Purpose: keep a satellite receiver board pressed up into its recess on top of a drone, through vibration and hard landings (0.5 N).

Datum: centre of the board's underside; x left, y back, z up.

- Board: 24 mm along x, 21 mm along y.
- Receiver module under the board: 2.5 mm high, covering x 0.2 to 10.2 and y −2.8 to 6.8. It may be pressed only through a foam pad of 6 x 4 mm, 3.5 mm thick, which works best squeezed by about a third.
- Socket under the board at y −8.4, 4.25 mm high; its plug comes from the front.
- Aerial crossing below, along x, at y 3.3 and z −5.1. Its middle 8 mm is a sleeve 2.5 mm thick, which needs a bed.
- Fixing faces at x ±15, z −2.7, for 1.7 mm screws from below.

Yearly need: 500.

The foam does the pressing, so the tray's job is to hold it at the right height. A block under the module leaves a 2.4 mm gap for the 3.5 mm pad, which squeezes it by 31%. If the pad ever gives, two ribs near the board's side edges stop the board after 0.2 mm.

The tray is a 1.4 mm plate, a disc of 20.4 mm with an ear to each screw. Its top lies at z −6, which clears the socket by 1.75 mm. Bosses on the ears rise 3.3 mm above the plate to meet the fixing faces. A shallow groove, 8.2 x 2.5 mm, beds the aerial's sleeve and stops it sliding.

PA12 does not shade the radio as metal would. The part is powder-printed flat on its plate, with every raised feature on top.

The model, in OpenSCAD:

```openscad
// Receiver tray.
//
// Zero is the centre of the plate's underside, 7.4 mm below the brief's datum; x, y and up are the same.
// GNSS_Z, TRAY_Z, TRAY_TOP, DIPOLE_Z and MODULE_PAD_Z are heights above a level 47 mm below that datum.

$fn = 96;

GNSS_Z = 47;
GNSS_W = 24;
TRAY_Z = 39.6;
TRAY_T = 1.4;
TRAY_HOLE = 15;
TRAY_TOP = 44.3;
DIPOLE_Y = 3.3;
DIPOLE_Z = 41.9;
FEED_D = 2.5;
FEED_L = 8;  // the dipole's sleeved middle
MODULE = [9.7, 10.1, 2.5];
MODULE_PAD_AT = [5.2, -0.5];
PAD = [6, 4, 2.4];  // foam of 3.5, drawn as it sits, squeezed by a third
MODULE_PAD_Z = GNSS_Z - MODULE[2] - PAD[2];
eps = 0.01;

module plan() {
    // fillets of 4 where the ears meet the disc
    offset(r = -4) offset(delta = 4) {
        circle(10.2);
        hull()
            for (s = [1, -1])
                translate([s * TRAY_HOLE, 0]) circle(d = 4.8);
    }
}

module block_on_floor(x, y, z) {
    translate([-x / 2, -y / 2, 0]) cube([x, y, z]);
}

difference() {
    union() {
        linear_extrude(TRAY_T) plan();
        for (s = [1, -1]) {
            translate([s * TRAY_HOLE, 0, 0])
                cylinder(r = 2.2, h = TRAY_TOP - TRAY_Z);
            // ribs that stop the board if its pad gives
            translate([s * (GNSS_W / 2 - 0.6), 0, 0])
                block_on_floor(1.2, 4.4, GNSS_Z - TRAY_Z - 0.2);
        }
        // seat of the foam pad that presses the board up
        translate(MODULE_PAD_AT)
            block_on_floor(PAD[0], PAD[1], MODULE_PAD_Z - TRAY_Z);
    }
    // screw holes
    for (s = [1, -1])
        translate([s * TRAY_HOLE, 0, -eps])
            cylinder(r = 1, h = GNSS_Z - TRAY_Z);
    // bed of the dipole's feed
    translate([0, DIPOLE_Y, DIPOLE_Z - TRAY_Z])
        cube([FEED_L + 0.2, FEED_D, FEED_D], center = true);
}
```
